Behind the two jaws of a rivet gun sits a part that keeps them pressed forward and helps to part them. Take its front end, with the jaws shut, as the datum.

It slides in a 10.6 mm bore, which starts 1.8 mm behind the datum. Ahead of that the bore is a cone of 12° a side, 4.9 mm in radius at the datum. The jaws' rear ends slope 30° from the cross plane and form a funnel, 7.2 mm wide at its mouth when shut. As they open, the part moves back by 4 mm.

A compression spring pushes it: 9.6 mm outside, 1 mm wire, 34 mm free, 1.5 N/mm. The spring's far seat is 35.2 mm behind the datum. It should give 10 to 20 N throughout and must not buckle into the path of the spent stems, up to 2.95 mm thick, which drop back through the middle. 50,000 a year.

Every surface is round and steps down from one collar, so the piece is headed from C10C, drilled and countersunk. Case hardening to 56 HRC protects the point, which rubs on hard jaws.

The front is a 30° cone from a 5 mm tip, matching the jaws' funnel. Behind it an 8.4 mm neck clears the narrowing bore, and then the body widens to 10.3 mm, 0.15 mm clear on each side.

The spring's shoulder is 10 mm from the front. That leaves it 25.2 mm long, or 34 - 25.2 = 8.8 mm compressed: about 13 N shut and 19 N with the jaws open.

A 7.2 mm stem reaches 10 mm into the spring, 0.2 mm clear all round, and keeps it straight. The through bore is 3.9 mm, well over the thickest stem, with a 0.3 mm chamfer at the front so that stems don't catch.

The model, in CadQuery:

```python
"""Jaw pusher."""

from math import radians, tan
import cadquery as cq

spreader = 30
spreader_land = 0.25
lead_in = 0.3  # chamfer where a mandrel enters a bore
pusher_d, pusher_bore, neck_d, neck_len, pusher_len, stem_d, stem_len = 10.3, 3.9, 8.4, 3.5, 10, 7.2, 10
pusher_tip = pusher_bore / 2 + lead_in + spreader_land


def turned(profile):
    """A solid of revolution about Z from (radius, z) points."""
    return cq.Workplane("XZ").polyline(profile).close().revolve(360, (0, 0, 0), (0, 1, 0))


def pusher_profile():
    step, top = (pusher_d - neck_d) / 2, pusher_len + stem_len
    return [(0, 0), (pusher_tip, 0), (neck_d / 2, (neck_d / 2 - pusher_tip) * tan(radians(spreader))), (neck_d / 2, neck_len), (pusher_d / 2, neck_len + step),
            (pusher_d / 2, pusher_len), (stem_d / 2 + 0.2, pusher_len), (stem_d / 2, pusher_len + 0.4), (stem_d / 2, top - 0.5), (stem_d / 2 - 0.5, top), (0, top)]


pusher = (
    turned(pusher_profile())
    .faces("<Z").workplane(origin=(0, 0, 0))
    .cskHole(pusher_bore, pusher_bore + 2 * lead_in, 90)
)

result = pusher
```
